A ceiling-rail robot rolls on small wheels with polyurethane tyres moulded straight onto their hubs. This is the hub.

- Bearings: two sealed ball bearings, 10 × 26 × 8 mm. Their outer faces are 24 mm apart on the axle, and the hub must keep them apart.
- Tyre: 52 mm outside diameter, 20 mm wide, centred on the hub. It must not creep sideways when the rail bends.
- The tyre's mould has to close on bare metal at both sides.
- The hub may be no wider than the bearings' 24 mm.
- On one hub in eight, a flat magnet ring of 42 × 30 × 2 mm is glued to an end face, for counting turns.
- Load: 300 N radially at 1 m/s.
- Damp air, up to 40 °C.
- Quantity: 480 a year.

Everything here is round and shares one axis, so the hub is turned from aluminium 6061 bar, with a bearing seat bored from each end.

Each seat is 8 mm deep and bored to N7, so the outer ring is pressed in and can't creep under the rolling load. Between them an 8 mm land with a 22 mm bore keeps the bearings apart and gives each ring a 2 mm shoulder.

The rim is 44 mm, which leaves a tyre 4 mm thick. A groove 6 mm wide and 1 mm deep in its middle fills with polyurethane and keys the tyre against side thrust. Outside the 20 mm tyre, 2 mm of rim stays bare at each edge for the mould to grip.

The end faces are flat from the 26 mm seat to the rim, so the magnet ring lies wholly on metal, and all eight hubs can be alike.

The model, in CadQuery:

```python
"""Wheel hub."""

import cadquery as cq

N7 = -0.015
WHEEL_W = 24
WHEEL_HUB_D = 44

rim, bore = WHEEL_HUB_D / 2, (26 + N7) / 2
hub = (
    cq.Workplane("XZ")
    .polyline([
        (bore + 0.5, 0), (rim, 0), (rim, 9), (rim - 1, 9),
        (rim - 1, WHEEL_W - 9), (rim, WHEEL_W - 9), (rim, WHEEL_W), (bore + 0.5, WHEEL_W),
        (bore, WHEEL_W - 0.5), (bore, WHEEL_W - 8), (11, WHEEL_W - 8),
        (11, 8), (bore, 8), (bore, 0.5),
    ])
    .close()
    .revolve(360, (0, 0), (0, 1))
)  # two 6000 bearing seats; the groove keys the tyre

result = hub
```
